A sheet metal button box, open at top and bottom, needs closing at both ends. Its sides are 128 mm apart inside, and the depth from the back's inner face to the lid is 96 mm; the two rear corners are rounded inside to 2 mm. The lid is held at each end by two M4 screws, 108 mm apart and 10 mm in from the box's outer end, and it is taken off for wiring, so the threads must last. Switches behind the lid come within 17 mm of the end. The hall is dusty, and 60 pieces are used a year.

The lid's screws need metal to hold them right behind its edge. So the piece is a 2 mm DC01 plate, 128 mm wide, with a 16 mm lip folded up at the front. The lip gives the lid a flat seat and stops just short of the switches.

Two millimetres of sheet would hold barely three turns of an M4 thread, too little for a lid that is opened often. The lip therefore has two 5.4 mm holes for self-clinching nuts, pressed in from behind. Soft DC01 flows well into their grooves. But the holes' centres lie only 6 mm from the lip's free edge, 0.9 mm less than the 6.9 mm such a nut needs, and the switches leave no room for a higher lip. So that edge is backed by a steel stop while the nuts are pressed in; without it, the edge would bulge and they would hold less well. The model's note asks for this stop.

The rear corners are cut off by 2 mm to clear the rounding inside the box, so the plate seats fully before it is welded. It is symmetrical, and turned over, the same piece serves as floor and roof.

The model, in CadQuery:

```python
"""Box end. Floor or roof, with a lip for the lid's screws; its outside is z = 0. y = 0 is the outer face of the box's back, 2 mm behind the plate's rear edge.
Back the lip's free edge with a steel stop while the nuts are pressed in: their centres lie only 6 mm from it."""

import cadquery as cq

BOX_W = 132
BOX_D = 98
BOX_H = 290
BOX_T = 2
BOX_LIP = 16
LID_PITCH = (108, 270)
CLINCH_D = 5.4  # hole for a self-clinching nut M4


def folded(plane, corners, length, t, radius):
    """An angle of bent sheet, length to each side of the plane, with that inside radius.

    corners are the rear edge, the bend and the lip's free edge, on the outside of the sheet.
    """
    (rear, floor), (front, _), (_, top) = corners
    return (
        cq.Workplane(plane)
        .polyline([*corners, (front + t, top), (front + t, floor + t), (rear, floor + t)])
        .close()
        .extrude(length, both=True)
        .edges("<Y and <Z")
        .fillet(radius + t)
        .edges(cq.selectors.NearestToPointSelector((0, front + t, floor + t)))
        .fillet(radius)
    )


half = BOX_W / 2 - BOX_T
end = folded("YZ", [(-BOX_T, 0), (-BOX_D, 0), (-BOX_D, BOX_LIP)], half, BOX_T, BOX_T)
end = end.edges("|Z").edges(">Y").chamfer(BOX_T)
end = (
    end.faces("<Y")
    .workplane(origin=(0, -BOX_D, (BOX_H - LID_PITCH[1]) / 2))
    .rarray(LID_PITCH[0], 1, 2, 1)
    .hole(CLINCH_D, BOX_T)
)

result = end
```
